Please design the nozzle of an underwater thruster, which also holds its motor. Datum is the propeller's axis, z aft.

A clamp of 56 mm bore grips it from z −29 to 29. The clamp's slit is 5.6 mm wide; in it stands a 4 mm lug with a notch 5.5 mm long at z 0, open from 30.5 to 33 mm off the axis, to lock the nozzle. A 0.8 mm nylon sheet on each face of the lug fills the slit and closes the notch's sides. The motor's base, 20.9 mm across, seats at z −22, with two M2 threads on a 15 mm circle, square to the slit. Ahead of it stick out a 7 mm shaft collar and, towards the slit, potting 6 mm wide on a 50° arc of 7.3 mm radius. The 23 mm rotor starts at z −19.7. A 23 mm nose cone closes the front. The 46.8 mm propeller turns at z 3 to 17.

Peaks: 23 N, 0.13 N m, both ways. Submerged in sewage. 40 a year.

Nozzle, struts and motor seat come out as one PA12 print, axis upright; a mould with these undercuts can't pay at 40 a year.

The bore is 48 mm, which leaves 0.6 mm round the propeller, and opens smoothly to 53 mm at the inlet. From z 5 aft the outside tapers to 51 mm.

Four struts, 2 mm thick and 7.5 mm long, carry the motor. At 23 N each takes 5.8 N on a 14 mm lever, about 5 MPa from the thrust alone. They stand at 45° to the slit.

The seat has a 1.5 mm high rim to centre the motor's base, a 9 mm hole for the collar, two screw holes and an arc-shaped opening for the potting.

The outside is 55.7 mm. A groove 19 mm wide takes foam tape, which makes up for tolerances in the clamp; the wall under it is 1.1 mm at its thinnest. A key, 3.4 × 5 mm, reaches 32.5 mm off the axis. The lug's notch keeps it from sliding, and the nylon sheets on the lug's faces, 0.3 mm off the key on each side, keep it from turning.

CAD program (build123d, mm):

```python
"""Duct. The nozzle, with four struts that carry the motor's pod."""

import math
from build123d import *

CLEAR = {2: 2.4, 3: 3.4, 4: 4.5, 5: 5.5, 6: 6.6}
BAND_D = 58
BAND_T = 1
BAND_L = 58
LUG_T = 4
KEY_L, KEY_TOP = 5, 32.5  # holds the duct in its band
DUCT_PLAY, DUCT_MOUTH, DUCT_EXIT_D, DUCT_TAPER_Z, DUCT_BORE, DUCT_INLET_D = 0.3, 25, 51, 5, 48, 53
LINER_SQUEEZED = 1.4
LINER_W = 19
LINER_Z = -22.5
LINER_SEAT_D = BAND_D - 2 * (BAND_T + LINER_SQUEEZED)
STRUTS, STRUT_T, STRUT_L = 4, 2, 8
POD_D, POD_BORE, POD_SEAT_Z, POD_RIM = 23, 9, -22, 1.5
POD_SCREW_R = 7.5
POD_LEAD_R = 7.3
BOOT_W = 6
BOOT_ANGLE = 50
BOOT_PLAY = 0.4
T_BASE_D = 20.9


def sin(angle):
    return math.sin(math.radians(angle))


def cos(angle):
    return math.cos(math.radians(angle))


def polar(r, angle):
    return r * cos(angle), r * sin(angle)


def circle_of(d, count, phase=0):
    return [polar(d / 2, phase + k * 360 / count) for k in range(count)]


def half_section(*points):
    """A closed outline of (radius, height), to be revolved about z."""
    with BuildSketch(Plane.XZ) as outline:
        Polygon(*points, align=None)
    return outline.sketch


def bush(outside, bore, length, z=0, edge=0):
    with BuildPart() as part:
        with BuildSketch(Plane.XY.offset(z)):
            Circle(outside / 2)
            Circle(bore / 2, mode=Mode.SUBTRACT)
        extrude(amount=length)
        if edge:
            chamfer(part.edges().filter_by(GeomType.CIRCLE), edge)
    return part.part


POD_SCREWS = circle_of(2 * POD_SCREW_R, 2, 180)


def boot_outline(width):
    with BuildLine() as arc:
        CenterArc((0, 0), POD_LEAD_R, 90 - BOOT_ANGLE / 2, BOOT_ANGLE)
    with BuildSketch() as outline:
        SlotArc(arc.edge(), width)
    return outline.sketch


r, front = BAND_D / 2 - BAND_T - DUCT_PLAY / 2, -BAND_L / 2
with BuildPart() as duct:
    with BuildSketch(Plane.XZ):
        with BuildLine():
            Polyline((DUCT_INLET_D / 2, front), (r - 0.5, front), (r, front + 0.5), (r, DUCT_TAPER_Z), (DUCT_EXIT_D / 2, DUCT_MOUTH), (DUCT_BORE / 2, DUCT_MOUTH), (DUCT_BORE / 2, 0))
            TangentArc((DUCT_BORE / 2, 0), (DUCT_INLET_D / 2, front), tangent=(0, -1))
        make_face()
    revolve(axis=Axis.Z)
    for k in range(STRUTS):
        with BuildSketch(Plane.YZ.rotated((0, 0, (k + 0.5) * 360 / STRUTS)).offset(POD_D / 2 - 1)), Locations((0, front + 0.5 + STRUT_L / 2)):
            SlotOverall(STRUT_L - 0.5, STRUT_T, rotation=90)
        extrude(amount=r - POD_D / 2)
    add(bush(BAND_D, LINER_SEAT_D, LINER_W, LINER_Z), mode=Mode.SUBTRACT)
    seat = T_BASE_D / 2 + 0.15
    revolve(half_section((POD_BORE / 2, front), (POD_D / 2, front), (POD_D / 2, POD_SEAT_Z + POD_RIM), (seat, POD_SEAT_Z + POD_RIM), (seat, POD_SEAT_Z), (POD_BORE / 2, POD_SEAT_Z)), Axis.Z)
    with Locations((0, r - 1, 0)):
        Box(LUG_T - 0.6, KEY_TOP - r + 1, KEY_L, align=(Align.CENTER, Align.MIN, Align.CENTER))
    with BuildSketch(Plane.XY.offset(front)):
        with Locations(*POD_SCREWS):
            Circle(CLEAR[2] / 2)
        add(boot_outline(BOOT_W + BOOT_PLAY))
        with PolarLocations(POD_LEAD_R / 2, 2, 90 - BOOT_ANGLE / 2, 2 * BOOT_ANGLE):
            Rectangle(POD_LEAD_R, BOOT_W + BOOT_PLAY)
    extrude(amount=POD_SEAT_Z - front, mode=Mode.SUBTRACT)

result = duct.part
```
